A manipulator's column must hold still when parked, even with the arm stretched on a floor 2 degrees out of level, which takes 170 Nm. A spring caliper on the column grips a fixed disc, and that disc is your part. It lies on a housing whose top face has a 125 mm bore, flush with a lip seal, and six M6 threads on a 160 mm circle. The spindle's 100 mm seal land passes up through the middle, and a 190 mm body turns 4 mm above the disc's upper face. The caliper is made for a 6 mm disc, presses with 1,500 N on each side, and has its 30 mm pads centred 18 mm inside the rim. The disc is bare metal in a factory hall. Yearly need: 40.

Pad radius decides the size. With two faces at 1,500 N and a friction of 0.4, a 350 mm disc puts the pads at 157 mm and holds 2 × 0.4 × 1,500 × 0.157 = 188 Nm. At 300 mm it would hold only 158 Nm.

The friction faces can't be painted, so the disc is 304 stainless, laser-cut from 6 mm sheet. The caliper sets that thickness.

The 110 mm bore clears the turning land by 5 mm all round and still overlaps the seal's rim, so the seal can't climb out. The six screws are countersunk, because the body above passes only 4 mm away. Each carries about 400 N at full brake torque.

The part in CadQuery (millimetres):

```python
"""Slew disc."""

import math
import cadquery as cq

SLEW_SHOULDER = 110
SLEW_DISC_D, DISC_T, SLEW_DISC_PCD = 350, 6, 160


def polar(r, degrees):
    return r * math.cos(math.radians(degrees)), r * math.sin(math.radians(degrees))


DISC_SCREWS = [polar(SLEW_DISC_PCD / 2, 60 * k) for k in range(6)]

disc = (
    cq.Workplane("XY")
    .circle(SLEW_DISC_D / 2)
    .circle(SLEW_SHOULDER / 2)
    .extrude(DISC_T)
    .faces(">Z")
    .workplane(origin=(0, 0, DISC_T))
    .pushPoints(DISC_SCREWS)
    .cskHole(6.6, 13.5, 90)
)

result = disc
```
